A sample tube, 12 across with a round floor, hangs over a fixed needle in an open bay. This part supports it from below and swings aside so that the tube can be drawn down.

- It turns on a shoulder screw, 5 diameter and 6 long, under a post with a flat end face of 28 diameter. The post's axis is 44 to the side of the tube's. The tube's floor rests level with the post's end face.
- A wave washer shares the screw's length. It gives 80 N when pressed to 0.5.
- A 4 mm pin stands 4 out of the post's face, 10 from its axis toward the tube; it should limit the swing.
- The bay's back wall is 34 behind the tube's axis.
- A tube held up to 3 too low must be lifted as the support returns.
- A hand may lean on it with 20 N.
- Splashed with saline, bleach and ethanol.

Thirty degrees of swing is what the bay allows. The arm's end is 20 wide, and at 30 degrees it stops 2 mm from the back wall, while its front edge is 6 mm clear of the tube. An arc-shaped slot, 4.35 wide, runs over the pin and ends the swing at both ends.

PVC stands bleach and a wipe with ethanol, and a flat shape like this is milled from sheet. The thickness of 5.4 leaves 0.6 on the shoulder for the washer, which then gives somewhat less than its 80 N. That friction should hold the arm where it is left, at about 5 N on the handle; this is to be tested.

The handle is a second limb, 40 long, pointing to the front. On the edge that meets the tube, the top slopes down at 20 degrees over 8 mm. This drops it by 2.9, and the tube's round floor makes up the last 0.1, so a low tube rides up.

Leaning with 20 N where the tube stands stresses the arm most beside the pin's slot, where about 11 of its 20 mm remain: 20 × 34.5 / (11 × 5.4²/6) = 13 MPa, well below what PVC bears.

CAD program (CadQuery, mm):

```python
"""Stage arm."""

import math

import cadquery as cq

STAGE_REACH = 44
STAGE_T = 5.4
STAGE_SWING = 30
STAGE_PIN = 4
PIN_R = 10
HANDLE, HANDLE_ANGLE, RAMP, RAMP_EDGE = 40, 70, 20, (-28, 2)  # the ramp lifts a tube that is held up to 3 low


def bar(length, angle):
    """A round-ended bar from the pivot out to length, at angle."""
    return (
        cq.Workplane("XY")
        .transformed(rotate=(0, 0, angle))
        .center(length / 2, 0)
        .slot2D(length + 20, 20)
        .extrude(-STAGE_T)
    )


def polar(r, angle):
    """The point at r and angle from the pivot."""
    return r * math.cos(math.radians(angle)), r * math.sin(math.radians(angle))


def slot_end(angle, facing):
    """The tip of the pin slot's round end at angle."""
    x, y = polar(PIN_R, angle)
    dx, dy = polar(slot_r, facing)
    return x + dx, y + dy


arm = (
    bar(STAGE_REACH, 180)
    .union(bar(HANDLE, HANDLE_ANGLE))
    .edges("|Z")
    .edges(cq.selectors.NearestToPointSelector((-10, 10, -STAGE_T / 2)))
    .fillet(6)
    .faces(">Z")
    .workplane(origin=(0, 0, 0))
    .hole(5.1)
)

slot_r = (STAGE_PIN + 0.35) / 2
start, end = 179, 181 - STAGE_SWING
middle = (start + end) / 2
sweep_of_pin = (
    cq.Workplane("XY")
    .moveTo(*polar(PIN_R + slot_r, start))
    .threePointArc(polar(PIN_R + slot_r, middle), polar(PIN_R + slot_r, end))
    .threePointArc(slot_end(end, end - 90), polar(PIN_R - slot_r, end))
    .threePointArc(polar(PIN_R - slot_r, middle), polar(PIN_R - slot_r, start))
    .threePointArc(slot_end(start, start + 90), polar(PIN_R + slot_r, start))
    .close()
    .extrude(-STAGE_T)
)

ramp = (
    cq.Workplane("XY")
    .box(STAGE_REACH, 12, STAGE_T, centered=False)
    .translate((-STAGE_REACH, 0, 0))
    .rotate((0, 0, 0), (1, 0, 0), -RAMP)
    .translate((*RAMP_EDGE, 0))
)

result = arm.cut(sweep_of_pin).cut(ramp)
```
